A toy excavator's bucket hangs on its arm by this one plate. Distances run forward from the plate's rear edge.
- Two bucket cheeks, 2.5 mm thick, stand 42 mm apart. Each has a slot of 8.7 × 2.8 mm centred at 12.7 mm. A 2.3 × 6 mm tapping screw with a 6 mm washer head goes in through each slot.
- The arm is two plates, 2.5 mm thick and 16.4 mm apart, centred on the bucket. Each ends in a fork 2.6 mm wide that reaches from 0 to 16 mm. A bridge crosses the fork from 3.5 to 6 mm.
- The next bucket plate, also 2.5 mm thick, folds down by 42°; the middles of the two meet at 26 mm.
- The bucket must push on by hand, sit centred, stay on in play, and come off when the arm's plates are spread.
- 20,000 a year, for indoor use.

The arm's bridges do the locating. Two notches, 6 mm deep from the rear edge, seat on them and stop the push. The notches' inner flanks are 16.2 mm apart, inside the arm's 16.4 mm, so the bucket is centred within 0.1 mm each way.

A barb on each inner flank reaches 0.7 mm past the inner face of the arm's plate. Its long ramp springs the arm's plate outward, and its square ledge, 3.3 mm from the edge, drops in behind the bridge with 0.2 mm of play. The notch leaves 1 mm outside the arm's plate, room for that 0.7 mm.

The wall is laser-cut from 2.5 mm plywood, 25.4 mm long and 42 mm between shoulders. It stops 0.6 mm short of the fold; two plates at 42° need 1.25 × tan 21° = 0.48 mm. A slit tab at each end takes a screw, because these joints carry the whole bucket.

CAD program (FreeCAD, mm):

```python
"""Bucket top wall. The origin is at the plate's middle, on one face; X runs forward, and the rear edge lies at X = -12.7."""

import FreeCAD as App
import Part
from FreeCAD import Vector

PLY = 2.5  # basswood model plywood
PLAY = 0.3  # of a tab in its slot, and to spare outside the arm's plate when a barb springs it
TAB_H = 2.3  # ends under the face, so that a screw's head bears on the slotted plate
TAB_LEAD = 0.4
SCREW_TAB = 8.4  # a tab that is slit for a screw
SLIT_W = 1.7  # a screw cuts its thread into both cheeks of the slit
SLIT_DEPTH = 4  # from the shoulder
END_PLAY = 0.3  # between plates that turn on each other
RAM_D = 10.8  # diameter of the syringe that works the arm
POST_GAP = RAM_D + 2 * (PLY + END_PLAY)  # between the arm's two plates
FORK_PLAY = 0.1  # of this wall in the arm's forks, which are cut to each batch's measured sheet, and of each notch's inner flank beside the arm's plate
WINDOW_L, BRIDGE_L = 3.5, 2.5  # a bridge across each fork leaves a window at its root
BUCKET_GAP = 42
TOP_WALL_L = 25.4
BARB_H, BARB_LAND, BARB_LEAD, BARB_PLAY = 0.7, 0.4, 0.2, 0.2  # a long ramp and a square ledge; spreading the forks frees it


def prism(points):
    """A piece of the sheet's thickness with the given outline."""
    corners = [Vector(x, y, 0) for x, y in points]
    return Part.Face(Part.makePolygon(corners + corners[:1])).extrude(Vector(0, 0, PLY))


def tab(width):
    """A tab on a shoulder that runs along X, pointing to +Y."""
    w = width / 2
    return prism([(-w, 0), (w, 0), (w, TAB_H - TAB_LEAD), (w - TAB_LEAD, TAB_H),
                  (-w + TAB_LEAD, TAB_H), (-w, TAB_H - TAB_LEAD)])


def screw_slit():
    """The slit through a tab and on past its shoulder."""
    return Part.makeBox(SLIT_W, SLIT_DEPTH + TAB_H, PLY, Vector(-SLIT_W / 2, -SLIT_DEPTH, 0))


def shoulders(gap):
    """Both shoulders of a plate that stands between two sides."""
    return [App.Placement(Vector(0, gap / 2, 0), App.Rotation()),
            App.Placement(Vector(0, -gap / 2, 0), App.Rotation(Vector(0, 0, 1), 180))]


def fork_notch():
    """The notch for one of the arm's plates, with its barb: X in from the top wall's rear edge, Y outward from that plate's inner face."""
    floor, ledge, room = WINDOW_L + BRIDGE_L, WINDOW_L - BARB_PLAY, PLY + BARB_H + PLAY
    return prism([(0, -BARB_LEAD), (ledge - BARB_LAND, BARB_H), (ledge, BARB_H), (ledge, -FORK_PLAY), (floor, -FORK_PLAY),
                  (floor, room), (TAB_LEAD, room), (0, room + TAB_LEAD)])


tongue, slit = tab(SCREW_TAB), screw_slit()
notch = fork_notch().translated(Vector(-TOP_WALL_L / 2, POST_GAP / 2, 0))

wall = Part.makeBox(TOP_WALL_L, BUCKET_GAP, PLY, Vector(-TOP_WALL_L / 2, -BUCKET_GAP / 2, 0))
wall = wall.cut(notch)
wall = wall.cut(notch.rotated(Vector(0, 0, PLY / 2), Vector(1, 0, 0), 180))
for shoulder in shoulders(BUCKET_GAP):
    wall = wall.fuse(tongue.transformed(shoulder.toMatrix()))
    wall = wall.cut(slit.transformed(shoulder.toMatrix()))

result = wall.removeSplitter()
Part.show(result)
```
